- Closes the folding arm of a small quadcopter from above, over the motor and its wires. It must come off again for a motor change.
- 400,000 a year.
- Datum: pivot axis at ground level; x toward the motor, z up, mm.
- Lower half: meets at z 20.5; beam 5.1 wide, 7.8 round the motor. On the pivot's side of the motor a hollow rib, 3.4 wide, reaches 5.4 from the motor's axis and brings the leads up to the beam. Three pairs of keys, 1.6 × 0.7 × 1.1 high, at x 5.2, 8 and 10.8, y ±1.45. Its eye, radius 2.6, but 3.4 toward -y and the beam, rises to z 21.65. A barb, 2.4 wide, reaches 4.38 from the motor's axis on the outer side, underside at z 18.35.
- Motor: 6 across, axis at x 16.8, top at z 25. A propeller hub, 3.4 across, turns above z 25.6.
- Post through the eye: 3.0. A cap, screwed to the post, lies above the eye at z 22.6 and can be taken off. Its spring leaf hangs down beside the eye, 2.8 from the pivot axis: behind the eye when the arm is open, on the +y side when it is folded.
- Two 0.5 leads run along the beam.
- The closed arm takes 10 N at the motor, upward or sideways.

Screws would need bosses that a 5.1 mm beam has no room for, so the top snaps on. A loop hangs on the outer side of the motor's housing: two legs 0.8 mm wide and a crosspiece that passes under the barb. The crosspiece has 0.2 mm to spare there, so it still catches when the mouldings vary. The loop stretches by an estimated 3.5% on the way in, which PA6 bears. Prying it outward by a little over 0.3 mm frees it again. The propeller and the cap must come off first, as the top has to rise 1.1 mm to clear the keys and the cap leaves it 0.1 mm.

Seats for the six keys fit within 0.02 mm along the beam, so the halves can't slide and they share the bending.

The motor's bore is 6.1 mm and ends in a lip with a 5 mm opening, 0.2 mm above the motor. This traps the motor and lets the hub turn. Over the eye a 0.8 mm roof ends at z 22.5, which leaves 0.1 mm under the cap.

The model, in CadQuery:

```python
"""Arm top A. The cup is the arm's lower half, the pin the post through its eye."""

from math import cos, radians, sin, tan
import cadquery as cq

ARM_LENGTH = 16.8
DRAFT = 1
RIB_DRAFT = 0.6
PIN_D, PIN_Z, PIN_FOOT_D, PIN_STEP_Z, ROOT_ROUND = 3, 23.6, 3.8, 19.4, 0.2  # the pin has a thicker foot, below this part
PIN_PLAY, THRUST_Z = 0.1, 18  # the arm rests on the body at THRUST_Z, with as much play under the cap as on the pin
BEAM_HALF = 2.55
BEAM_Z1 = 22.5
JOINT_Z = 20.5
ARM_WALL = 0.8
EDGE_ROUND = 0.2
EYE_R, EYE_Z0, ROOF_Z = 2.6, THRUST_Z, BEAM_Z1 - ARM_WALL
SLEEVE_R, CHANNEL, GUARD_R, GUARD_END, GUARD_PLAY = 2.2, 0.6, 3.4, -125, 0.1  # the leads' covered way round the pin
POD_R = 3.92
POD_Z1 = 26
MOUTH_D, MOUTH_DEPTH, LIP_D = 5.8, 0.35, 5
RIB_HALF, RIB_REACH, RIB_ROUND = 1.7, 5.4, 0.8
LUG_HALF, LUG_GAP, LUG_R, LUG_IN = 2.2, 1.4, 4.85, 4.05
BARB_Z = 18.35
SNAP_ROOM = 0.2  # the loop's bridge passes the barb by this much when the arm's halves are shut
LUG_Z0, BRIDGE_Z, KNEE_Z, LUG_Z1 = 17.2, BARB_Z - SNAP_ROOM, 21, 24.6
WAY_END, WAY_HALF = 12.6, 1.1  # of the hollow in the beam
KEY_XS = (5.2, 8, 10.8)
KEY_LENGTH = 1.6
KEY_THICK = 0.7
KEY_PLAY = 0.02
LEAD_IN = 0.3
MOTOR_D = 6
MOTOR_LENGTH = 15
MOTOR_Z = 10
MOTOR_PLAY, LIP_Z = 0.1, MOTOR_Z + MOTOR_LENGTH + 0.2


def slope(angle):
    return tan(radians(angle))


def level(z, x=0):
    return cq.Workplane("XY", origin=(x, 0, z))


def turned(points, x=0):
    """A solid of revolution about the upright axis at x, from (radius, z) points."""
    return cq.Workplane("XZ", origin=(x, 0, 0)).polyline(points).close().revolve(360, (0, 0, 0), (0, 1, 0))


def pin_outline(play=0):
    """From THRUST_Z up: the pin's foot, a cone, and the stem, with their draft."""
    step = (PIN_FOOT_D - PIN_D) / 2
    rows = [(PIN_FOOT_D, THRUST_Z), (PIN_FOOT_D, PIN_STEP_Z + play), (PIN_D, PIN_STEP_Z + play + step), (PIN_D, PIN_Z)]
    return [((d + play) / 2 - (z - PIN_STEP_Z) * slope(RIB_DRAFT), z) for d, z in rows]


def pod_r(z):
    return POD_R - abs(z - JOINT_Z) * slope(RIB_DRAFT)


def beam_and_rib(beam_z, rib_z, inset=0):
    """Half of the beam and of the rib on the pod's inner side, from the joint to these heights; inset: the way for the leads in them."""
    beam = (
        level(JOINT_Z)
        .rect(WAY_END + 2 * (ARM_WALL - inset), 2 * (WAY_HALF if inset else BEAM_HALF), centered=(False, True))
        .extrude(beam_z - JOINT_Z, taper=DRAFT)
        .edges("|X and >Z")
        .fillet(EDGE_ROUND)
    )
    if inset:
        beam = beam.cut(level(0).circle(SLEEVE_R + CHANNEL).extrude(POD_Z1))
    length = RIB_REACH - 1
    section = cq.Sketch().rect(length, 2 * (RIB_HALF - inset)).vertices().fillet(RIB_ROUND - inset / 2)
    rib = (
        level(JOINT_Z, ARM_LENGTH - RIB_REACH + inset + length / 2)
        .placeSketch(section)
        .extrude(rib_z - JOINT_Z, taper=RIB_DRAFT)
        .faces(">Z")
        .edges()
        .fillet(EDGE_ROUND)
    )
    return beam.union(rib)


def eye_roof():
    """The roof of the eye, swelling on its -y side to the guard over the leads."""
    middle, end = radians(GUARD_END / 2), radians(GUARD_END)
    guard = (
        level(ROOF_Z)
        .lineTo(GUARD_R, 0)
        .threePointArc((GUARD_R * cos(middle), GUARD_R * sin(middle)), (GUARD_R * cos(end), GUARD_R * sin(end)))
        .close()
        .extrude(ARM_WALL)
    )
    return level(ROOF_Z).circle(EYE_R).extrude(ARM_WALL).union(guard)


def eye_bore():
    (foot, _), *outline = pin_outline(PIN_PLAY)
    return turned([(0, EYE_Z0), (foot + ROOT_ROUND, EYE_Z0), (foot, EYE_Z0 + ROOT_ROUND), *outline, (0, PIN_Z)])


def keys(play=0):
    """Three pairs of keys beside the leads' way. They keep the beam's halves from sliding, so that these bend as one box."""
    y = WAY_HALF + KEY_THICK / 2
    return (
        level(JOINT_Z)
        .pushPoints([(x, side * y) for x in KEY_XS for side in (-1, 1)])
        .rect(KEY_LENGTH + 2 * play, KEY_THICK + 4 * play)
        .extrude(ROOF_Z - JOINT_Z)
    )


def loop_window():
    return level(BRIDGE_Z, ARM_LENGTH + POD_R).rect(4, 2 * LUG_GAP).extrude(POD_Z1 - BRIDGE_Z, taper=-RIB_DRAFT)


def snap_loop():
    """The lug on the pod's outer side: two legs and a bridge that catches under the cup's barb."""
    ring = turned(
        [
            (LUG_IN + 0.04 + LEAD_IN, LUG_Z0),
            (LUG_R - 0.05, LUG_Z0),
            (LUG_R, KNEE_Z),
            (POD_R - 0.1, LUG_Z1),
            (POD_R - 0.4, LUG_Z1),
            (POD_R - 0.4, JOINT_Z),
            (LUG_IN, JOINT_Z),
            (LUG_IN + 0.036, LUG_Z0 + LEAD_IN),
        ],
        ARM_LENGTH,
    )
    sides = level(JOINT_Z, ARM_LENGTH + POD_R).rect(4, 2 * LUG_HALF).extrude(5, both=True, taper=RIB_DRAFT)
    return (
        ring.intersect(sides)
        .edges()
        .filter(
            lambda edge: edge.Center().x > ARM_LENGTH + LIP_D / 2 + 1
            and abs(edge.Center().y) > LUG_GAP
            and edge.BoundingBox().zlen > 1
        )
        .fillet(EDGE_ROUND)
        .cut(loop_window())
    )


def arm_top():
    bore = (MOTOR_D + MOTOR_PLAY) / 2
    pod = turned([(0, JOINT_Z), (POD_R, JOINT_Z), (pod_r(POD_Z1), POD_Z1), (0, POD_Z1)], ARM_LENGTH)
    top = (
        pod.faces(">Z")
        .edges()
        .fillet(LEAD_IN)
        .union(beam_and_rib(BEAM_Z1, POD_Z1))
        .union(snap_loop())
        .union(eye_roof())
        .cut(eye_bore())
    )

    # The way for the leads, room for the cup's eye, and seats for its keys
    top = (
        top.cut(beam_and_rib(ROOF_Z, LIP_Z, ARM_WALL))
        .cut(level(JOINT_Z).circle(GUARD_R + GUARD_PLAY).extrude(ROOF_Z - JOINT_Z))
        .cut(keys(KEY_PLAY))
    )

    # The motor's bore, under a lip
    motor_bore = turned(
        [
            (0, JOINT_Z),
            (bore + 0.2, JOINT_Z),
            (bore + 0.05, JOINT_Z + LEAD_IN),
            (bore, LIP_Z),
            (LIP_D / 2, LIP_Z),
            (LIP_D / 2, POD_Z1 - MOUTH_DEPTH),
            (MOUTH_D / 2 - 0.1, POD_Z1 - MOUTH_DEPTH),
            (MOUTH_D / 2, POD_Z1),
            (0, POD_Z1),
        ],
        ARM_LENGTH,
    )
    return top.cut(motor_bore)


result = arm_top()
```
